A bevel gear shaft in a robot's wrist is fitted as a finished unit, and this part is its housing. It enters a bore of 56 mm, 28 mm deep, in an aluminium casting whose outer face is the datum. The shaft runs at 4,800 rpm in two ball bearings, 20 × 32 × 7 mm. One lies from 26 to 19 mm below the face, the other from 5 mm below to 2 mm above it. Tooth forces may reach about 180 N. Grease at up to 0.2 bar lies inside and must not pass, along the shaft or round the housing; a 20 × 28 × 6 mm shaft seal is available. The gear's depth has to be adjustable, from a nominal gap of 0.5 mm under the flange. Outside there is room for 76 mm across, and a belt runs 9 mm above the face. Each robot has two: 800 a year.

Apart from the screw holes, everything here is round and on one axis, so it is turned from 6061 bar, which also expands with the casting. The body is 55.96 mm across and slides into the bore.

Both bearing seats are 32.01 mm, so the outer rings go in by hand while the inner rings are pressed on the shaft. Each ring rests on a shoulder, and between the two the shaft is held both ways. The shaft seal sits between the bearings, against a web of 25 mm bore, and so keeps grease from the outer bearing too. An outside groove of 53 mm root squeezes a 2 mm O-ring to 1.5 mm.

The flange is 72 mm across and 3.5 mm thick, and sits on a shim that sets the gear's depth. Four M4 screws on a 64 mm circle hold it. Button heads end 6.2 mm above the face, 2.8 mm under the belt; cap heads, 4 mm high, would leave only 1 mm.

The model, in build123d:

```python
"""Short cartridge. z runs outward along the shaft; the casting's outer face lies at z = 60."""

import math
from collections import namedtuple
from build123d import *

Holes = namedtuple("Holes", "face points d depth kind head sink fine", defaults=("drill", 0, 0, 0))
Turned = namedtuple("Turned", "start outside inside", defaults=((),))
Bearing = namedtuple("Bearing", "bore outside width")
Seal = namedtuple("Seal", "bore outside width")
Groove = namedtuple("Groove", "root low high")
WAYS = {"+X": (1, 0, 0), "-X": (-1, 0, 0), "+Y": (0, 1, 0), "-Y": (0, -1, 0), "+Z": (0, 0, 1), "-Z": (0, 0, -1)}


def facing(way, x=0, y=0, z=0):
    """The plane through a point that looks that way; its own x is the next axis."""
    return Plane((x, y, z), x_dir=WAYS["+" + "YZX"["XYZ".index(way[1])]], z_dir=WAYS[way])


def polar(r, angle):
    return r * math.cos(math.radians(angle)), r * math.sin(math.radians(angle))


def ring(circle, count, first=0, skip=()):
    return [polar(circle / 2, first + 360 * k / count) for k in range(count) if k not in skip]


PITCH = {3: 0.5, 4: 0.7, 5: 0.8, 6: 1, 8: 1.25, 10: 1.5, 12: 1.75, 16: 2}
EDGE = 0.4  # chamfer on turned edges
SLIP = 0.04
SLIDE = 0.02
GLAND_DEPTH, GLAND_WIDTH = 1.5, 2.6  # of the step or groove in which a 2 mm O-ring is squeezed
SPOT = 10  # how far above its face a spot facer starts to cut
COUNTERSINK = 13.6  # for ISO 10642 M6
B6804 = Bearing(20, 32, 7)
B6902 = Bearing(15, 28, 7)
CHEEK_OUT = 60
SHORT_SEAT, LONG_SEAT = 56, 41
CARTRIDGE_END = CHEEK_OUT + 4
OUTER_BEARING_Z = 55
SHIM = 0.5
LARGE_SEAL = Seal(20, 28, 6)
SMALL_SEAL = Seal(15, 24, 7)
SEAL_Z = 48
SEAL_WEB = 4
SHORT_GROOVE, LONG_GROOVE = (Groove(seat - 2 * GLAND_DEPTH, SEAL_Z, SEAL_Z + GLAND_WIDTH) for seat in (SHORT_SEAT, LONG_SEAT))
SHORT_BORES, LONG_BORES = ([(b.outside + SLIDE / 2, shoulder), (seal.outside, SEAL_Z), (seal.outside - 3, SEAL_Z + SEAL_WEB), (seal.outside, OUTER_BEARING_Z), (b.outside + SLIDE / 2, CARTRIDGE_END)]
                           for b, seal, shoulder in ((B6804, LARGE_SEAL, 41), (B6902, SMALL_SEAL, 33)))
SHORT_CARTRIDGE = Turned(34, [(SHORT_SEAT - SLIP, CHEEK_OUT + SHIM), (72, CARTRIDGE_END)], SHORT_BORES)
SHORT_POINTS = ring(64, 4, 45)
SHORT_CARTRIDGE_HOLES = Holes(facing("+Z", z=CARTRIDGE_END), SHORT_POINTS, 4.5, CARTRIDGE_END - CHEEK_OUT)


def outline(points, plane=Plane.XY):
    """A face through corner points; a third number rounds that corner."""
    face = Face(Wire.make_polygon([p[:2] for p in points]))
    for p in points:
        if len(p) > 2:
            face = face.fillet_2d(p[2], [face.vertices().sort_by_distance((*p[:2], 0))[0]])
    return plane * (face if face.normal_at().Z > 0 else -face)


def spun(points, plane=Plane.XY):
    """The solid of a half section (radius, height) about the plane's axis."""
    return plane * Solid.revolve(outline(points, Plane.XZ), 360, Axis.Z)


def stepped(start, steps, side=1, edge=EDGE):
    """Points (radius, z) along turned steps, with each sharp edge chamfered; side is -1 for a bore."""
    points, radii = [], [d / 2 for d, _ in steps]
    for k, (low, high) in enumerate(zip([start] + [z for _, z in steps], [z for _, z in steps])):
        r = radii[k]
        drops = [side * (r - radii[j]) if 0 <= j < len(steps) else 1 for j in (k - 1, k + 1)]
        first, last = (0 if not r or drop < 0 else edge if drop > 2 * edge else drop for drop in drops)
        points += [(r - side * first, low), (r, low + first), (r, high - last), (r - side * last, high)]
    return [p for k, p in enumerate(points) if not k or math.dist(p, points[k - 1]) > 1e-6]


def contours(piece, edge=EDGE):
    """The outer and the inner contour of a turned piece."""
    return stepped(piece.start, piece.outside, 1, edge), stepped(piece.start, piece.inside or [(0, piece.outside[-1][1])], -1, edge)


def half_section(outer, inner):
    return outline(outer + inner[::-1], Plane.XZ)


def pitch_of(holes):
    return holes.fine or PITCH[holes.d]


def pilot(holes):
    """Diameter and depth of the drill that goes before a tap or reamer."""
    if holes.kind == "ream":
        return holes.d - 0.2, holes.depth + 1
    return holes.d - pitch_of(holes), holes.depth + 2 * pitch_of(holes)


def drill(*patterns):
    """Cuts hole patterns in the part that is being built."""
    tools = []
    for h in patterns:
        r, top = h.d / 2, SPOT if h.head else 1
        points = [(0, top)] + ([(h.head / 2, top), (h.head / 2, -h.sink), (r, -h.sink)] if h.head else [(r, top)])
        if h.kind in ("tap", "ream"):
            d, depth = pilot(h)
            points += [(r, -h.depth), (d / 2, -h.depth), (d / 2, -depth), (0, -depth - d / 2 * math.tan(math.radians(20)))]
        else:
            if h.kind == "countersunk":
                points[1:] = [(COUNTERSINK / 2 + top, top), (r, r - COUNTERSINK / 2)]
            points += [(r, -h.depth - 1), (0, -h.depth - 1)]
        tool = spun(points)
        tools += [h.face.location * Pos(*p) * tool for p in h.points]
    add(tools, mode=Mode.SUBTRACT)


def cut_groove(groove, mouth):
    """Turns a groove from its root to a diameter in the open, outside or in a bore."""
    root, low, high = groove
    revolve(outline([(root / 2, low), (mouth / 2, low), (mouth / 2, high), (root / 2, high)], Plane.XZ), mode=Mode.SUBTRACT)


def turned_piece(piece, *patterns):
    with BuildPart() as part:
        revolve(half_section(*contours(piece)))
        if patterns:
            drill(*patterns)
    return part.part


def grooved_piece(piece, groove, mouth, *patterns):
    with BuildPart() as part:
        add(turned_piece(piece, *patterns))
        cut_groove(groove, mouth)
    return part.part


result = grooved_piece(SHORT_CARTRIDGE, SHORT_GROOVE, SHORT_SEAT, SHORT_CARTRIDGE_HOLES)
```
